- This is the upper plate of a centrifugal fan wheel. It ties the upper edges of eleven blades together and takes in the air from a fixed inlet throat.
- Heights run up from the wheel's underside.
- Throat: outside radius 61.3 mm at its lower end, height 61.2, widening to 62.5 mm at height 64.2. The flange above it lies at 72.2.
- Blades: tips at radius 86.3, to be about 38 mm high there from a floor at 1.4. In plan each is an arc of 60 mm radius, convex outward, at 21 degrees to the tangent at its tip; seen from above it runs clockwise on its way in. Their upper edges will be cut to suit this part.
- Upright blade tabs: 5 × 0.6 mm, three a blade, at radii 83.5, 78.3 and 72.5. They are folded over the outer face.
- Speed: 3,600 rpm, spin test at 4,300 rpm, with 26 N outward on each tab.
- Oil mist; 20,000 a year.

The air comes in downward and must leave outward, so the section is one arc, 31 mm in radius on its outer face, from the neck to a 175 mm rim. It is drawn from 0.8 mm DC01, trimmed, pierced and zinc plated. At the spin test the rim runs at 39 m/s, and its own hoop stress is 7,850 × 39² = 12 MPa. The blades' 33 tabs add a hoop pull of 33 × 26 / 2π = 137 N on a section of 0.8 × 35 mm, or 5 MPa. DC01 bears 140 MPa before it yields, so thin sheet will do.

The neck ends at height 64.2 with an inside radius of 64.8 mm. It overlaps the throat by 3 mm and clears it by 1.9 mm.

The two outer slots of each blade are 0.9 × 5.3 mm and pierced straight down. At the third tab the wall slopes at nearly 50 degrees, too steep for that. There a punch leaning 35 degrees cuts a 1.6 mm wide round-ended slot, through which the upright tab still fits.

The part in build123d (millimetres):

```python
"""Shroud."""

from math import cos, degrees, hypot, radians, sin, sqrt
from build123d import *

SHEET = 0.8
WHEEL_D = 175
BLADES = 11
BLADE_T = 0.6
BLADE_R = 60
BLADE_TIP_R, OUTLET_ANGLE = 86.3, 21
TABS_AT = (7.5, 19.5, 31.5)  # along the blade from its trailing edge
TAB_W = 5
TAB_SLOT_L, TAB_SLOT_W = 5.3, 0.9
CAM_SLOT_W, CAM_ANGLE = 1.6, 35  # where the shroud is steep its slots lean, and hold the upright tab within 0.1
SHROUD_CENTRE, SHROUD_R = (96, 70.2), 31  # arc of the outer face
SHROUD_ARC, NECK_Z = (190, 255), 64.2
RING_Z = 69
UP = (Align.CENTER, Align.CENTER, Align.MIN)


def drawn_shell(line, thickness, side=Side.LEFT):
    """A round pressing. The metal lies on one side of its line (r, z)."""
    with BuildPart() as shell:
        with BuildSketch(Plane.XZ):
            with BuildLine():
                add(line)
                offset(amount=thickness, side=side)
            make_face()
        revolve()
    return shell.part


def on_blade(along):
    """A place on the blade's middle arc: x points out of the convex face, y to the trailing edge."""
    centre = Pos(BLADE_TIP_R, 0) * Rot(Z=-OUTLET_ANGLE) * Pos(-BLADE_R, 0)
    return centre * Rot(Z=-degrees(along / BLADE_R)) * Pos(BLADE_R, 0)


def shroud_height(along, depth=SHEET):
    """Where the blade's convex face meets the shroud, at a depth under its outer face."""
    point = (on_blade(along) * Pos(BLADE_T / 2, 0)).position
    return SHROUD_CENTRE[1] - sqrt((SHROUD_R + depth) ** 2 - (SHROUD_CENTRE[0] - hypot(point.X, point.Y)) ** 2)


TAB_PLACES = [on_blade(along) for along in TABS_AT]
BLADE_PLACES = list(PolarLocations(0, BLADES))
SHROUD_SLOTS = [turn * tab for turn in BLADE_PLACES for tab in TAB_PLACES[:-1]]
CAM_ENDS = [(on_blade(s) * Pos(Z=shroud_height(s, SHEET / 4))).position for s in (TABS_AT[-1] - TAB_W / 2, TABS_AT[-1] + TAB_W / 2)]
CAM_WAY = TAB_PLACES[-1].position.normalized() * sin(radians(CAM_ANGLE)) + (0, 0, cos(radians(CAM_ANGLE)))


def shroud_line(above=0):
    return CenterArc(SHROUD_CENTRE, SHROUD_R - above, SHROUD_ARC[1], SHROUD_ARC[0] - SHROUD_ARC[1])


SHROUD_LINE = shroud_line()

cam = Plane((CAM_ENDS[0] + CAM_ENDS[1]) / 2, z_dir=CAM_WAY)
end = cam.to_local_coords(CAM_ENDS[0])
with BuildPart() as cam_slot:
    with BuildSketch(cam):
        SlotCenterPoint((0, 0), (end.X, end.Y), CAM_SLOT_W)
    extrude(amount=TAB_W, both=True)
with BuildPart() as shroud:
    add(drawn_shell(SHROUD_LINE, SHEET))
    Cylinder(WHEEL_D / 2, NECK_Z, align=UP, mode=Mode.INTERSECT)
    with BuildSketch(), Locations(SHROUD_SLOTS):
        Rectangle(TAB_SLOT_W, TAB_SLOT_L)
    extrude(amount=RING_Z, mode=Mode.SUBTRACT)
    with Locations(BLADE_PLACES):
        add(cam_slot.part, mode=Mode.SUBTRACT)

result = shroud.part
```
